Each landing leg of a camera drone swings through 75° between two upright plates. This part is its pivot, and also ties the plates together at that point.

- Take the front plate's inner face as y = 0. The rear plate's inner face is at y = 41 mm. Both are 3 mm laminate with a 6.00 mm hole.
- The leg has two aluminium cheeks, bored 6.00 mm, at y = 0.5 to 5.5 and 24.5 to 29.5.
- In a hard landing the front cheek presses with about 900 N across the axis.
- Nothing may stand more than 3 mm outside either plate.
- The leg must turn freely; it moves twice a flight.
- Outdoor use in dry weather, with grass and dust.
- Yearly need: 1,000.

Bending decides this shaft. With 900 N acting 4.5 mm from the front plate's middle and 39.5 mm from the rear one's, the moment is 900 × 4.5 × 39.5 / 44 = 3.6 N m. The section there is 5.96 mm across with a 3 mm thread in it, which gives about 190 MPa. Stainless steel 303 yields near 240 MPa, so it holds with a modest margin, and it doesn't rust.

The shaft is 47 mm long, flush with the outside of both plates. An M3 thread in each end takes a low screw and washer that keep it in place and the plates from spreading. Bar is cut, chamfered and tapped, then ground centreless to 5.96 mm. That leaves 0.04 mm of play in the 6.00 mm holes.

CAD program (CadQuery, mm):

```python
"""Leg shaft. Origin at its rear end, flush with the rear plate's outer face (the brief's y = 44); z runs toward the front plate."""

import cadquery as cq

HINGE_L = 41
LEG_SHAFT_D = 6
GEAR_PLATE_T = 3
PITCH = {2: 0.4, 2.5: 0.45, 3: 0.5}


def tapped(body, face, d, depth):
    """A blind metric thread; its core hole runs three pitches further."""
    return body.faces(face).workplane().cboreHole(d - PITCH[d], d, depth, depth + 3 * PITCH[d])


d = LEG_SHAFT_D - 0.04
length = HINGE_L + 2 * GEAR_PLATE_T
thread = 3

part = cq.Workplane("XY").circle(d / 2).extrude(length).edges("%CIRCLE").chamfer(0.3)
part = tapped(part, "<Z", thread, 8.5)
part = tapped(part, ">Z", thread, 8.5)

result = part
```
